This is the left main member of a small electric kart's welded frame. Distances run back from the axis of the front beam, a 35 mm tube that rises outward at 8° and crosses the rail 30 mm above floor level. Floor-level 25 mm tubes meet the rail's inner side at 125, 300, 545, 810 and 1,193 mm; a side guard of 25 mm tube meets its outer side at 255 and 775 mm. A 20 mm post stands on it at 45 mm, a 25 mm bumper leg at 190 mm, and the rear axle's hanger plate is centred at 1,035 mm. An M8 belt bolt crosses it level at 735 mm; M6 guard bolts pass down through it at 834 and 1,163 mm. The wheels support it at 0 and 1,035 mm, and a person on the side guard loads it with 890 N at 775 mm. It lives in mud and rain; 2,000 are needed a year.

One length of 25 x 2 mm S355 tube does the whole job. It matches the tubes that meet it, so their tops lie level and can carry a floor.

The front beam is 30 mm higher, so the rail has a single bend of about 17°, 100 mm behind the beam. Its 50 mm radius is two diameters, which a standard bender makes cleanly. The tube is straight again just before the first cross tube. The front end is notched to the beam's 35 mm, at the beam's own slope.

The worst section is the guard bolt's hole at 834 mm. There the moment is 890 × 775 / 1,035 × 201 = 134 N m. The two holes cut the section from 770 to about 490 mm³, which gives 273 MPa against a yield of 355. The belt bolt's 9 mm hole is drilled level, near the neutral axis, where it costs little strength.

The tube is sawn, bent, notched and drilled, then powder coated with the frame.

CAD program (CadQuery, mm):

```python
"""Left rail."""

import math
import cadquery as cq

HOLE = {6: 6.6, 8: 9, 10: 11}
TYRE_R = 165
WHEELBASE = 1035
TUBE = 25
WALL = 2
BEAM_D = 35
BEND_R = 50
FRAME_Z = 128
RAIL_X = 240
RAIL_KINK_Y = 100
REAR_Y = 1193
KING_X = 289
LEAN = 8
HOOD_T = 1
HOOD_BOLT = 12
HOOD_ENDS = (-188, 115)  # ahead of the axle and behind it: the chain's side
BELT_Y = 735

lean = math.radians(LEAN)
BEAM_WAY = (math.cos(lean), 0, math.sin(lean))
beam_z = TYRE_R - (KING_X - RAIL_X) * math.tan(lean)  # height above the ground of the beam's axis, where the rail starts
start = (RAIL_X, 0, beam_z)

# The first leg drops from the beam to the frame, then the rail runs level to the rear
slope = math.atan2(beam_z - FRAME_Z, RAIL_KINK_Y)
trim = BEND_R * math.tan(slope / 2)
path = (
    cq.Workplane("YZ", origin=(RAIL_X, 0, 0))
    .moveTo(0, beam_z)
    .lineTo(RAIL_KINK_Y - trim * math.cos(slope), FRAME_Z + trim * math.sin(slope))
    .tangentArcPoint((RAIL_KINK_Y + trim, FRAME_Z), relative=False)
    .lineTo(REAR_Y + 15, FRAME_Z)
)

# Its own origin is the start of the route, with Z along the first leg
plane = cq.Plane(
    origin=start,
    xDir=(0, math.sin(slope), math.cos(slope)),
    normal=(0, math.cos(slope), -math.sin(slope)),
)
rail = cq.Workplane(plane).circle(TUBE / 2).circle(TUBE / 2 - WALL).sweep(path)

notch = (
    cq.Workplane(cq.Plane(origin=start, xDir=(0, 1, 0), normal=BEAM_WAY))
    .circle(BEAM_D / 2)
    .extrude(60 / 2, both=True)
)
belt_hole = (
    cq.Workplane("YZ", origin=(RAIL_X, BELT_Y, FRAME_Z))
    .circle(HOLE[8] / 2)
    .extrude((TUBE + 2) / 2, both=True)
)
hood_bolts = [
    (0, WHEELBASE + y + out * (HOOD_T + HOOD_BOLT))
    for y, out in zip(HOOD_ENDS, (-1, 1))
]
hood_holes = (
    cq.Workplane("XY", origin=(RAIL_X, 0, FRAME_Z))
    .pushPoints(hood_bolts)
    .circle(HOLE[6] / 2)
    .extrude((TUBE + 2) / 2, both=True)
)
rail = rail.cut(notch).cut(belt_hole).cut(hood_holes)

result = cq.Workplane(obj=rail.val().moved(cq.Location(plane).inverse))
```
